A depth camera in a robot's chest works in infrared, looks 25° downward and should not be seen by visitors; this part closes the opening in front of it without bending its view. The opening is a slot with round ends, 92 by 17 mm, in a 3 mm moulded cover that curves across the chest, and behind the cover two camera bosses, 7.5 mm across, stand 58 mm to each side of the slot's middle. Fitted from inside, it must withstand a finger's push of 30 N and daily wiping; yearly need: 1,000.

The camera needs infrared through and visible light kept out, so the material is polycarbonate dyed black but clear to infrared. It is injection-moulded, since the window must follow the chest's curve.

Front and back faces are both offsets of that curve, 4.0 mm apart in the middle and 4.1 mm at the ends. So even a thickness hardly acts as a lens. The front sits 0.2 mm under the cover's skin, with 0.2 mm of gap round the slot.

It goes in from behind and is bonded by a flange that reaches 4 mm past the slot on all sides. The flange is 1.1 mm thick, with 0.1 mm left for the adhesive. A push from outside pulls on this bond: 30 N over about 860 mm² is 0.035 MPa, which is little.

The flange ends 50 mm from the middle, about 4 mm short of the camera's bosses. The gate can't be on the flange: freezing time goes with the square of the thickness, so 1.1 mm freezes about 13 times sooner than the pane's 4 mm, and the pane would sink and bend the view. The gate is therefore on the back of the pane, 42 mm from the middle, well outside the camera's outer lenses at 26 mm.

The part in FreeCAD (millimetres):

```python
"""Chest window, drawn in its place on the robot: the origin is on the floor under the neck's axis, x runs to the back and z up. The slot's middle is at y = 0, z = 668."""

import math
import FreeCAD as App
import Part
from FreeCAD import Vector

SIDES = (1, -1)
WALL = 3
TAPE = 0.1
SPLIT_X, LEAN = -10, 1  # seam between front and back shell, and their draft there
TORSO_ROWS = [(374, -117, 78, 107, 2.5), (420, -120, 73, 109, 2.5), (465, -124, 75, 112, 2.5), (500, -127, 87, 114, 2.5), (540, -129, 95, 117, 2.5), (610, -131, 104, 120, 2.5), (700, -131, 110, 123, 2.5), (770, -128, 112, 124, 2.5), (830, -125, 112, 124, 2.5)]
CHEST_Z = 668
CHEST_W = 92
CHEST_H = 17


def eased(rows, count):
    """Rows at even steps, on curves that pass through the given ones and never overshoot them."""
    steps = [math.hypot(b[0] - a[0], max(abs(v - u) for u, v in zip(a[1:4], b[1:4]))) for a, b in zip(rows, rows[1:])]
    rates = [[(v - u) / h for u, v in zip(a, b)] for a, b, h in zip(rows, rows[1:], steps)]
    slopes = [rates[0], *([2 * p * q / (p + q) if p * q > 0 else 0 for p, q in zip(a, b)] for a, b in zip(rates, rates[1:])), rates[-1]]
    out = []
    for i in range(count):
        s, k = i * sum(steps) / (count - 1), 0
        while k < len(steps) - 1 and s > steps[k]:
            s, k = s - steps[k], k + 1
        t, h = s / steps[k], steps[k]
        out.append([(1 + 2 * t) * (1 - t) ** 2 * a + t * (1 - t) ** 2 * h * p + t * t * (3 - 2 * t) * b + t * t * (t - 1) * h * q for a, b, p, q in zip(rows[k], rows[k + 1], slopes[k], slopes[k + 1])])
    return out


def between(curve, x):
    """The height of a chain of points at x."""
    k = 1
    while k < len(curve) - 1 and curve[k][0] <= x:
        k += 1
    (x0, y0), (x1, y1) = curve[k - 1], curve[k]
    return y0 + (y1 - y0) * (x - x0) / (x1 - x0)


def sunk(rows, depth, count):
    """Rows of the surface that lies at a depth under the skin. Both ends are open and run 1 further."""
    fine, curves = eased(rows, 8 * count - 7), []
    for column, inward in ((1, 1), (2, -1), (3, -1)):
        leans = [math.atan2(b[column] - a[column], b[0] - a[0]) for a, b in zip([fine[0], *fine], [*fine[1:], fine[-1]])]
        curves.append([(r[0] - inward * depth * math.sin(a), r[column] + inward * depth * math.cos(a)) for r, a in zip(fine, leans)])
    first = rows[0][0] - 1
    last = rows[-1][0] + 1
    levels = [p[0] for p in curves[2][::8]]
    levels = [first + (z - levels[0]) * (last - first) / (levels[-1] - levels[0]) for z in levels]
    return [(z, *(between(c, z) for c in curves), r[4]) for z, r in zip(levels, fine[::8])]


def girth(x0, x1, half, n, mid):
    """24 points round a section that is widest at mid, from its back by its +y side."""
    points = []
    for k in range(24):
        c, s = math.cos(k * math.pi / 12), math.sin(k * math.pi / 12)
        r = (abs(c) ** n + abs(s) ** n) ** (-1 / n)
        points.append((mid + c * r * (x1 - mid if c > 0 else mid - x0), half * s * r))
    return points


def spline(points, ends):
    """The cubic spline through points at parameters 0, 1, 2..., with the given derivatives at its ends."""
    last = len(points) - 1
    weights, speeds = [0.0], [ends[0]]
    for k in range(1, last):
        weights.append(1 / (4 - weights[-1]))
        speeds.append(((points[k + 1] - points[k - 1]) * 3 - speeds[-1]) * weights[-1])
    speeds.append(ends[1])
    for k in range(last - 1, 0, -1):
        speeds[k] = speeds[k] - speeds[k + 1] * weights[k]
    after = [p + v * (1 / 3) for p, v in zip(points, speeds)]
    before = [p - v * (1 / 3) for p, v in zip(points, speeds)]
    poles = [points[0], after[0], *(after[k] * 2 - before[k + 1] for k in range(1, last)), before[-1], points[-1]]
    curve = Part.BSplineCurve()
    curve.buildFromPolesMultsKnots(poles, [4] + [1] * (last - 1) + [4], [float(k) for k in range(last + 1)], False, 3)
    return curve


def torso_section(row, past):
    """The front half of a section; it leans in from the seam by its draft."""
    z, x0, x1, half, n = row
    slope = math.tan(math.radians(LEAN))
    seam = SPLIT_X + past
    points = [Vector(x, y * (1 - slope * abs(x - seam) / half), z) for x, y in girth(x0, x1, half, n, seam)[6:19]]
    ends = [Vector(-turn, -slope, 0) * ((seam - x0) * math.pi / 12) for turn in SIDES]
    return Part.Wire([spline(points, ends).toShape(), Part.LineSegment(points[-1], points[0]).toShape()])


def torso_body(depth):
    return Part.makeLoft([torso_section(row, 1) for row in sunk(TORSO_ROWS, depth, 18)], True, False, False, 8)


def chest_slot(grow):
    x, y, r = -100, (CHEST_W - CHEST_H) / 2, CHEST_H / 2 + grow
    low, high = CHEST_Z - r, CHEST_Z + r
    outline = Part.Wire([
        Part.LineSegment(Vector(x, -y, low), Vector(x, y, low)).toShape(),
        Part.Arc(Vector(x, y, low), Vector(x, y + r, CHEST_Z), Vector(x, y, high)).toShape(),
        Part.LineSegment(Vector(x, y, high), Vector(x, -y, high)).toShape(),
        Part.Arc(Vector(x, -y, high), Vector(x, -y - r, CHEST_Z), Vector(x, -y, low)).toShape(),
    ])
    return Part.Face(outline).extrude(Vector(-50, 0, 0))


window = torso_body(0.2).common(chest_slot(-0.2))
window = window.fuse(torso_body(WALL + TAPE).common(chest_slot(4))).removeSplitter()  # gluing flange
window = window.cut(torso_body(WALL + 1.2)).removeSplitter()

result = window
Part.show(result)
```
